Under the cross beam of a track robot, this plate carries two slides that press wheels on a guide beam; each wheel pushes outward with up to 780 N, 224 mm below and 132 mm in front of the clamp screw that holds it. From the plate's front face, behind the screw's middle (across; up, in mm), size 20 rails, 196 mm long, lie in rows at ±47 with their outer ends at ±275 and M5 screws at ±87, ±147, ±207 and ±267, and the carriages pass 4.6 mm in front of the rails' feet. The beam's underside is at +90; M5 screws join a hanging plate in front at ±30, ±115 and ±200; +81, screw bearings at ±267; ±16, and trusses behind at ±232; −24 and +64, and 24 plates a year will work in the rain.

The two wheels bend the plate in its own plane: 780 × 0.224 = 175 N m. A 10 mm plate of 6061, 550 × 152 mm, takes that edge-on. At the middle, where a slot is cut and the lower edge rises, the stress is about 11 MPa. The wheels' overhang adds 780 × 0.132 = 103 N m flatwise, or 77 MPa if the plate takes it alone.

- **Grooves:** the rails lie 2 mm deep, so the grooves' walls back up their screws. The upper groove is 20.2 mm wide, and its rail is set against a wall. The lower one is 20.5 mm wide, so its rail can be set parallel to the first.
- **Sunk heads:** the carriages pass 2.6 mm from the face. The trusses' M5 heads therefore sit in 5.5 mm deep counterbores.
- **Windows:** five openings between the rows of screws take out weight.

Grooves, windows and outline are milled in one set-up, which keeps the rails true to each other.

CAD program (CadQuery, mm):

```python
"""Carrier. Origin on its front face, behind the middle of the clamp screw."""

import cadquery as cq

CLEAR = {3: 3.4, 4: 4.5, 5: 5.5, 6: 6.6, 8: 9.0}  # ISO 273 medium
BEAM_H = 180
BEAM_Z = 555
BEAM_BOTTOM = BEAM_Z - BEAM_H / 2
CORNER_R = 6.5
SLIDE_Z = 375
CARRIER_X, CARRIER_T, CARRIER_BOTTOM = 275, 10, 313
YOKE_SCREW_X, YOKE_SCREW_Z = (30, 115, 200), 456
TIE_X = 232
TIE_SCREW_Z = (-24, 64)
RAIL_L = 196
RAIL_Z = 47
RAIL_PITCH = 60
RAIL_W = 20
RAIL_X = CARRIER_X - RAIL_L / 2
RAIL_SUNK, RAIL_PLAY = 2, {1: 0.2, -1: 0.5}  # the upper rail is set against its groove's wall; the lower one is set to it, with the slide as the gauge
BLOCK_T = 16
BLOCK_SCREW_Z = 16
BOTH = (-1, 1)


def mirrored(*corners):
    """The corners of one half of an outline, and those of the other half after them."""
    return [*corners, *[(-c[0], *c[1:]) for c in reversed(corners) if c[0]]]


RAIL_SCREWS = [(RAIL_X + (k - 1.5) * RAIL_PITCH, side * RAIL_Z) for k in range(4) for side in BOTH]


def pairs(spots):
    return [(side * x, z) for x, z in spots for side in BOTH]


def rounded_blocks(spots, width, height, radius, depth):
    """Blocks with rounded corners, from the front face backwards."""
    return (
        cq.Workplane("XZ")
        .pushPoints(spots)
        .rect(width, height)
        .extrude(-depth)
        .edges("|Y")
        .fillet(radius)
    )


top, bottom = BEAM_BOTTOM - SLIDE_Z, CARRIER_BOTTOM - SLIDE_Z
corners = mirrored((45, -14, 20), (76, bottom, 10), (CARRIER_X, bottom, 4), (CARRIER_X, 62, 4), (215, top))
plate = cq.Workplane("XZ").polyline([c[:2] for c in corners]).close().extrude(-CARRIER_T)
for x, z, radius in (c for c in corners if len(c) == 3):
    plate = plate.edges(cq.selectors.NearestToPointSelector((x, CARRIER_T / 2, z))).fillet(radius)

plate = (
    plate
    .pushPoints([(0, 50)])
    .slot2D(90, 24)
    .cutThruAll()
    .pushPoints(pairs([(150, 67.5)]))
    .slot2D(110, 13)
    .cutThruAll()
    .cut(rounded_blocks(pairs([(150, 0)]), 130, 48, 10, CARRIER_T))
    .pushPoints(pairs(RAIL_SCREWS + [(x, YOKE_SCREW_Z - SLIDE_Z) for x in YOKE_SCREW_X] + [(CARRIER_X - BLOCK_T / 2, side * BLOCK_SCREW_Z) for side in BOTH]))
    .hole(5)
)

# Rail grooves; they run out at the carrier's ends.
for row, play in RAIL_PLAY.items():
    plate = plate.cut(
        rounded_blocks(pairs([(RAIL_X, row * RAIL_Z)]), RAIL_L + 4 * CORNER_R, RAIL_W + play, CORNER_R, RAIL_SUNK)
    )

result = plate.pushPoints(pairs([(TIE_X, z) for z in TIE_SCREW_Z])).cboreHole(CLEAR[5], 10, 5.5)
```
